A slip ring carries power through the turning wrist of a prosthetic hand. Its rear plug must not turn with the hand, yet must not be forced sideways either. Design the piece that holds it; 300 a year.

Measure x along the wrist axis, negative toward the elbow. The fixed ring ends at x = −15; it is 42.6 mm across with a 32.6 mm opening, and has two M2 threads at 18.7 mm radius, opposite each other. Everything sits in a 43 mm bore.

Inside, a 32 mm plate turns with the hand at x = −19. The heads of four M3 screws on it reach to −22, on a rectangle of 16.4 by 8.8 mm. A 2.5 mm key must reach them at one setting of the wrist. The plug is 10 mm across and ends at x = −25.5. From there to x = −22.6 it has a flat 4 mm from its axis; in front of that it is round. The only loads are the plug's drag and a tug on its leads.

The loads are slight and the shape is a cup with odd holes, so it is printed in PA12 and left unpainted.

The cup is 42.2 mm across and butts on the ring. Its 33 mm inside clears the turning plate by 0.5 mm all round. The floor starts at x = −22.7, 0.7 mm behind the screw heads, and is 1.8 mm thick.

In its middle is a round hole of 10.4 mm with a flat at 4.2 mm. The plug floats in it by 0.2 mm each way, so a wrist that runs slightly off centre puts no side load on the contacts. The flat stops it from turning; there the drag alone presses sideways, with its torque over a lever of 2.7 mm, and that is slight. The floor takes a tug on the leads: the plug's flat ends in a shoulder 0.1 mm in front of it, which overlaps the hole's flat by at least 0.6 mm.

Four 4 mm holes repeat the screws' rectangle at one angle. With the hand turned to match, a key reaches all four, so they can be tightened with the holder in place. Two M2 × 12 screws run through the 4.6 mm wall, their heads partly sunk.

CAD program (build123d, mm):

```python
"""Plug holder. The slip ring's plug floats in the keyhole, which keeps it from turning and from being pulled out. A key reaches the wrist screws through the floor.
z is the wrist axis, the brief's x, with the same zero."""

import math
from build123d import *

def polar(radius, angle, centre=(0, 0)):
    return centre[0] + radius * math.cos(math.radians(angle)), centre[1] + radius * math.sin(math.radians(angle))


PZ = (0, 0, 1)
WRIST_TURNED = 35
RING_END = -15
RING_D = 42.6
WRIST_FLANGE_D = 32
PLUG_D = 10
PLUG_FLAT = 4
HOLDER_END = -24.5
HOLDER_FLOOR = -22.7
WRIST_SCREWS = [(y, z) for y in (8.2, -8.2) for z in (4.4, -4.4)]
HOLDER_SCREWS, PLUG_FLOAT = [polar(18.7, 45), polar(18.7, 225)], 0.2


def heading(a, b):
    return math.degrees(math.atan2(b[1] - a[1], b[0] - a[0]))


def turned(point, angle, to=(0, 0)):
    return polar(math.hypot(*point), heading((0, 0), point) + angle, to)


def block(x0, x1, y0, y1, z0, z1):
    return Solid.make_box(x1 - x0, abs(y1 - y0), z1 - z0, Plane((x0, min(y0, y1), z0)))


def rod(d, length, at=(0, 0, 0), along=PZ):
    return Solid.make_cylinder(d / 2, length, Plane(at, z_dir=along))


def half_section(points):
    """A turned piece's section (radius, z), to revolve about z."""
    return Face(Wire.make_polygon([(r, 0, z) for r, z in points]))


def lathed(points, *cuts):
    with BuildPart() as piece:
        revolve(half_section(points), Axis.Z)
        if cuts:
            add(list(cuts), mode=Mode.SUBTRACT)
    return piece.part


r, inner, floor = RING_D / 2 - 0.2, WRIST_FLANGE_D / 2 + 0.5, HOLDER_FLOOR
keyhole = rod(PLUG_D + 2 * PLUG_FLOAT, 5, (0, 0, HOLDER_END)) & block(-6, PLUG_FLAT + PLUG_FLOAT, -6, 6, HOLDER_END, RING_END)
access = [rod(4, 5, (*turned(screw, WRIST_TURNED), HOLDER_END)) for screw in WRIST_SCREWS]
screws = [cut for x, y in HOLDER_SCREWS for cut in (rod(2.3, 12, (x, y, HOLDER_END)), rod(5.2, 1, (x, y, HOLDER_END)))]

result = lathed([(0, HOLDER_END), (r, HOLDER_END), (r, RING_END), (inner, RING_END), (inner, floor), (0, floor)], keyhole, *access, *screws)
```
